A miniature gearbox has two intermediate shafts, each running between two laminate plates. Each shaft end needs a plain bearing.
- Plate: 1.5 mm thick, hole 3.2 mm.
- Shaft: hardened steel journal of 1.96 mm, reaching 1.4 mm into the plate from its inner face, the last 0.3 mm chamfered. Its 2.53 mm shoulder stands 0.55 mm off that face and needs 0.05 mm of end play.
- Worst radial load: 35 N at 330 rpm. The faster shaft turns at 1640 rpm under less load.
- Greased at assembly, and not opened for service.
- Yearly need: 72.

Laminate would wear under a 2 mm steel journal, so a bronze bush carries it. Phosphor bronze runs well against hardened steel with grease. The piece is round throughout and comes off a lathe in one bar job.

The bore is 2.00 mm, which gives 0.04 mm of running play. About 1.45 mm of the journal bears in it, so 35 N makes 35 / (2 × 1.45) = 12 MPa, modest for bronze at this speed.

The body is 3.18 mm, 0.02 mm under the hole, which leaves a film for bonding. It is as long as the plate is thick.

A flange, 4.4 mm across and 0.5 mm thick, lies on the plate's inner face. It takes the shaft's shoulder and leaves the 0.05 mm of end play. A small chamfer at the flange's bore clears the corner of the shoulder.

The model, in CadQuery:

```python
"""Bush."""

import cadquery as cq

JOURNAL_D = 2
SEAT_PLAY = 0.02
PLATE_T = 1.5
SPIGOT_D = 3.2
BUSH_FLANGE_D, BUSH_FLANGE_T = 4.4, 0.5


def turned(*corners):
    """A solid of revolution about z, from the corners (diameter, z) of its half section."""
    return (
        cq.Workplane("XZ")
        .polyline([(d / 2, z) for d, z in corners])
        .close()
        .revolve(360, (0, 0), (0, 1))
    )


seat = SPIGOT_D - SEAT_PLAY

result = turned(
    (JOURNAL_D, -PLATE_T),
    (seat - 0.4, -PLATE_T),
    (seat, 0.3 - PLATE_T),
    (seat, 0),
    (BUSH_FLANGE_D, 0),
    (BUSH_FLANGE_D, BUSH_FLANGE_T),
    (JOURNAL_D + 0.3, BUSH_FLANGE_T),
    (JOURNAL_D, BUSH_FLANGE_T - 0.15),
)
```
